Design the catch that a latch bolt holds when a cart door is shut.

Datum: the door's inner face, on the line of two M4 threads 34 mm apart. The bolt drops from above, midway between them. It is 12 mm wide and fills the space from 18.5 to 28.5 mm behind the door. The latch's underside is 4.7 mm below the screw line, and the bolt's tip 13.2 mm below it. A lip of the latch, 37 mm behind the door, is the door's stop, and your part should meet it. The closing door pushes the bolt up by its bevel. The door's upper edge is 11 mm above the screw line, and the underside of the frame's rail is 4.3 mm above that edge.

Someone who forces the door pulls with 1,200 N against the bolt. The door should not rattle when locked. 800 pieces a year, indoors.

The bolt needs a hole in a level tongue below the latch, and the screws need an upright face, so the part is an angle. I cut and fold it from S235, 50 mm wide, and plate it with zinc.

The tongue reaches back 37 mm to meet the stop. It lies 3 mm under the latch, and the bolt passes 2.5 mm through it. The eye is 13 × 20 mm. Its far edge is 28.8 mm behind the door, so the locked door has only 0.3 mm of play, and 8.2 mm of steel remains behind the bolt. The upright leg is 24 mm high; it stands 2.3 mm above the door's edge and clears the rail by 2 mm.

Thickness follows from the pull. It acts 9.2 mm below the screws and bends the upright leg across its two holes: 1,200 × 9.2/(41 × 3²/6) = 180 MPa, under the steel's 235. In 2.5 mm sheet it would be about 250 MPa, and the leg would yield. The 4.5 mm screw holes are drilled after folding, so that the tongue's height is true to them.

On an open door the tongue's two free corners stand 37 mm out where people reach into the cart, and square corners of 3 mm steel could cut a hand. I round them to 5 mm, which leaves 40 mm of straight edge to meet the stop, and deburr all edges after drilling, before the zinc goes on.

The model, in FreeCAD:

```python
"""Strike. An angle on the door head, drawn upside down: its underside is on z = 0, its upright leg points to -Z with the screw line at z = -10.7, and its back, which lies on the door, is on x = 0. Its tongue reaches under the latch, whose bolt drops through the eye."""

import math

import FreeCAD as App
import Part
from FreeCAD import Vector

PROFILE = 45
DOOR_T = 20
DOOR_GAP = 4
DOOR_PORT_U = 11
PIVOT_FLANGE_T = 3.7
STRIKE_L = 50
STRIKE_H = 24
STRIKE_REACH = 37
STRIKE_T = 3
STRIKE_GAP = 3
STRIKE_PITCH = 34
STRIKE_CORNER_R = 5  # people reach past the tongue of an open door
LATCH_DROP = 20
BOLT_X = 6
BOLT_T = 10
BOLT_W = 12
BOLT_PLAY = 0.3
CLEAR = {3: 3.4, 4: 4.5, 5: 5.5, 6: 6.6, 8: 9}
X = Vector(1, 0, 0)


def angle(width, depth, t, r, length):
    """A folded angle: its back on x = 0, its underside on z = 0, its leg hanging down."""
    y = -length / 2
    c = r + t  # the bend's centre is at (c, -c)
    k = math.sqrt(0.5)

    def p(x, z):
        return Vector(x, y, z)

    section = Part.Wire([
        Part.makeLine(p(0, -depth), p(0, -c)),
        Part.Arc(p(0, -c), p(c - c * k, -c + c * k), p(c, 0)).toShape(),
        Part.makeLine(p(c, 0), p(width, 0)),
        Part.makeLine(p(width, 0), p(width, -t)),
        Part.makeLine(p(width, -t), p(c, -t)),
        Part.Arc(p(c, -t), p(c - r * k, -c + r * k), p(t, -c)).toShape(),
        Part.makeLine(p(t, -c), p(t, -depth)),
        Part.makeLine(p(t, -depth), p(0, -depth)),
    ])
    return Part.Face(section).extrude(Vector(0, length, 0))


STRIKE_DROP = LATCH_DROP + STRIKE_GAP + STRIKE_T - (DOOR_PORT_U + 2 * DOOR_GAP - PIVOT_FLANGE_T)  # from its screws to its underside
STRIKE_EYE = (PROFILE - DOOR_T) / 2 + BOLT_X + BOLT_T + BOLT_PLAY  # from the door to the edge that bears on the bolt

strike = angle(STRIKE_REACH, STRIKE_H, STRIKE_T, STRIKE_T, STRIKE_L)

eye_l, eye_w = BOLT_T + 3, BOLT_W + 8
eye = Part.makeBox(eye_l, eye_w, STRIKE_T, Vector(STRIKE_EYE - eye_l, -eye_w / 2, -STRIKE_T))
eye = eye.makeFillet(1.5, [e for e in eye.Edges if e.BoundBox.ZLength > STRIKE_T / 2])

holes = [
    Part.makeCylinder(CLEAR[4] / 2, STRIKE_T, Vector(0, s * STRIKE_PITCH / 2, -STRIKE_DROP), X)
    for s in (1, -1)
]
strike = strike.cut([eye] + holes)

# the tongue's free corners
corners = [
    e for e in strike.Edges
    if abs(e.CenterOfMass.x - STRIKE_REACH) < 1e-3
    and abs(abs(e.CenterOfMass.y) - STRIKE_L / 2) < 1e-3
]
strike = strike.makeFillet(STRIKE_CORNER_R, corners)

result = strike
Part.show(result)
```
